A clear PETG trial socket for a forearm ends in a blunt, closed cup, and needs a coloured foot that lets it stand on the fitter's bench and marks it as a trial piece. The cup's flat end is 35 mm across, and 3 mm further up the cup measures about 41.4 mm; the foot is bonded on there and later sits inside a forearm shell, where electrode leads pass 25.4 mm from the axis, so it must stay within 50 mm across. It carries only the socket's own weight, touches no skin, and 200 are needed a year.

The foot has to be wider than the 35 mm end and follow the cup's curve. I make it a ring 49 mm across and 4 mm high. Its seat copies the socket's form with 0.05 mm of play and is 3 mm deep, so the ring stands 1 mm below the socket's end and the bench touches only the ring. The 34 mm bore leaves a ledge of about 0.5 mm under the cup's rim, which sets the height during bonding.

Blue PETG takes the same adhesive as the socket. The ring is printed flat from filament: the seat opens upward and needs no support, and a mould would not pay for 200 simple rings. The outer edges have 0.8 mm chamfers, so that they don't chafe the leads.

CAD program (FreeCAD, mm):

```python
"""End ring. The socket's end sits in it."""

import math

import FreeCAD as App
import Part
from FreeCAD import Vector

SHELL_END = 120
SOCKET_SEAT = [(35.7, 95), (36.7, SHELL_END)]
END_RING_Z = 37
SOCKET_END = [(17.5, 38), (20.7, 41), (25, 46), (28.3, 52), (33.2, 72)]  # a cup over the limb's end, round inside the shell
SOCKET = {  # z: eight radii, from the side of the elbow's crease round by the extensors, the ulna and the flexors
    140: (36.5, 37.5, 38, 38, 37.5, 36, 37.5, 37),
    165: (37, 40, 40, 39, 38.5, 36.5, 40, 39),
    192: (39, 43, 40.5, 38, 39, 36.5, 40.5, 40.5),  # the muscles' bellies, and a ridge for the ulna
    218: (39.5, 42.5, 39.5, 37, 39, 37, 39.5, 40.5),
    238: (42, 42, 40.5, 37, 39, 38, 41.5, 41),    # it flares at the crease, and leaves room for the condyles
    254: (47, 41, 39.5, 37, 39, 38, 40, 41),      # a cup for the elbow's point
    270: (48, 37.5, 32.5, 33, 35, 33, 32.5, 37.5),  # the wings close in above the condyles
    280: (48, 38, 32, 30.5, 31, 30.5, 32, 38),
    292: (49, 42, 36.5, 33, 31, 33, 36.5, 42)}    # and turn out at their rims


def even(rows, count, steps):
    """Rows at even steps, on curves that pass through the given ones and never overshoot them."""
    rates = [[(v - u) / h for u, v in zip(a, b)] for a, b, h in zip(rows, rows[1:], steps)]
    slopes = [rates[0], *([2 * p * q / (p + q) if p * q > 0 else 0 for p, q in zip(a, b)] for a, b in zip(rates, rates[1:])), rates[-1]]
    out = []
    for i in range(count):
        s, k = i * sum(steps) / (count - 1), 0
        while k < len(steps) - 1 and s > steps[k]:
            s, k = s - steps[k], k + 1
        t, h = s / steps[k], steps[k]
        out.append([(1 + 2 * t) * (1 - t) ** 2 * a + t * (1 - t) ** 2 * h * p + t * t * (3 - 2 * t) * b + t * t * (t - 1) * h * q
                    for a, b, p, q in zip(rows[k], rows[k + 1], slopes[k], slopes[k + 1])])
    return out


def hoop(points):
    curve = Part.BSplineCurve()
    curve.interpolate(Points=points, PeriodicFlag=True, Parameters=[float(k) for k in range(len(points) + 1)])
    return Part.Wire([curve.toShape()])


def sleeve(outer, bore, z0, z1, edge=0.15, mouth=0.1):
    """A turned tube with broken edges."""
    r, b = outer / 2, bore / 2
    corners = [(b, z0 + mouth), (b + mouth, z0), (r - edge, z0), (r, z0 + edge),
               (r, z1 - edge), (r - edge, z1), (b + mouth, z1), (b, z1 - mouth)]
    profile = Part.makePolygon([Vector(x, 0, z) for x, z in corners + corners[:1]])
    return Part.Face(profile).revolve(Vector(0, 0, 0), Vector(0, 0, 1), 360)


def socket_body(wall=0):
    """The socket's outer form, or what lies deeper than wall under it."""
    given = [(z, *8 * [r]) for r, z in SOCKET_END + SOCKET_SEAT] + [(z, *radii) for z, radii in SOCKET.items()]
    rows = even(given, 36, [math.dist(a[:2], b[:2]) for a, b in zip(given, given[1:])])
    grid = []
    for z, *r in rows:
        doubled = [v for k in range(8) for v in (r[k], (9 * (r[k] + r[k - 7]) - r[k - 1] - r[k - 6]) / 16)]
        angles = [math.radians(22.5 * k) for k in range(16)]
        grid.append([Vector(d * math.cos(a), d * math.sin(a), z) for d, a in zip(doubled, angles)])
    hoops = [[p - (row[(k + 1) % 16] - row[k - 1]).cross(after[k] - before[k]).normalize() * wall for k, p in enumerate(row)]
             for before, row, after in zip(grid[:1] + grid, grid, grid[1:])]
    brim = [p - Vector(p.x, p.y, 0).normalize() * wall for p in grid[-1]]
    return Part.makeLoft([hoop(points[10:] + points[:10]) for points in (*hoops, brim)], True, False, False, 8)


END_RING = (49, 34, 4)  # outside, bore, width

ring = sleeve(*END_RING[:2], 0, END_RING[2], 0.8, 0.4)
result = ring.cut(socket_body(-0.05).translated(Vector(0, 0, -END_RING_Z)))
Part.show(result)
```
